- Carries two folding propeller blades on top of a drone motor. Datum: motor axis and the motor's top seat.
- Motor: 32 mm seat; a centring spigot 13.95 mm across and 3.5 mm high, with an 11 mm shaft head 1.5 mm high on top; four M3 threads at (±8.5, ±7.5).
- Blades: pivots at x = ±27. The root is 26 mm wide and 10 mm thick with a 0.5 mm washer on each face. It must swing 95° each way and stop there.
- At each pivot: a steel sleeve 6.94 mm across round an M5 bolt. A 3 mm cover plate holds the sleeve's upper end.
- Load at 5,600 rpm: 2 kN outward at each pivot and 90 N of lift in all.
- Outdoors, in spray.
- 1,800 a year.

The blades pull at 2 kN each, and this piece has to hold them, centre them and stop their swing. I mill it from 7075-T6 in one piece: a 6 mm base 26 mm wide, with a block 11 mm high in the middle. The block's height equals the blade root and its two washers, so the cover plate closes on it without pinching the blades.

The block reaches 12.8 mm from the axis. That puts its corners 13 × tan 47.5° = 14.2 mm inboard of the pivots, where they stop the blade's flank at 95°.

Each sleeve sits in a recess 7 mm across and 1 mm deep, over an M5 thread. The recess takes just over half the pull: 1.06 kN on 6.94 mm² is 153 MPa, which is why I want the harder alloy. A 14 mm bore runs right through, fits the spigot and clears the shaft head.

As milled, the piece isn't fit for spray: bare 7075-T6 pits when wet, worst against the steel sleeves, and a crack that starts there could let a blade go. So I have it anodised 10 µm thick all over and sealed. That narrows each bore by about 0.01 mm, which leaves 0.04 mm of play on the spigot and 0.05 mm on the sleeves.

The part in CadQuery (millimetres):

```python
"""Blade holder."""

from math import radians, tan
import cadquery as cq

SIDES = (-1, 1)
CORNERS = [(sx, sy) for sy in SIDES for sx in SIDES]
LEAD_IN = 0.5
CLEAR = {3: 3.4, 4: 4.5, 5: 5.5}
SPIGOT_D = 14
PROP_SCREWS = [(sx * 8.5, sy * 7.5) for sx, sy in CORNERS]
PIVOT_X = 27
BLADE_FOLD = 95
EYE_R = 13
ROOT_T = 10
WASHER_T = 0.5
HOLDER_T = 6
PIVOT_D = 7
PIVOT_SINK = 1
HOLDER_H = HOLDER_T + ROOT_T + 2 * WASHER_T
BLOCK_X = PIVOT_X - EYE_R * tan(radians(BLADE_FOLD / 2))  # its corners stop the folded blade


def make_blade_holder():  # drawn as milled; then anodised 0.01 mm thick all over and sealed
    block = cq.Workplane("XY").box(2 * BLOCK_X, 2 * EYE_R, HOLDER_H, centered=(True, True, False))
    return (
        cq.Workplane("XY")
        .slot2D(2 * PIVOT_X + 2 * EYE_R, 2 * EYE_R)
        .extrude(HOLDER_T)
        .union(block)
        .faces(">Z")
        .workplane(origin=(0, 0, 0))
        .pushPoints(PROP_SCREWS)
        .hole(CLEAR[3])
        .faces(">Z")
        .workplane(offset=HOLDER_T - HOLDER_H, origin=(0, 0, 0))
        .pushPoints([(side * PIVOT_X, 0) for side in SIDES])
        .cboreHole(5, PIVOT_D, PIVOT_SINK)
        .faces("<Z")
        .workplane(origin=(0, 0, 0))
        .cskHole(SPIGOT_D, SPIGOT_D + 2 * LEAD_IN, 90)
    )


result = make_blade_holder()
```
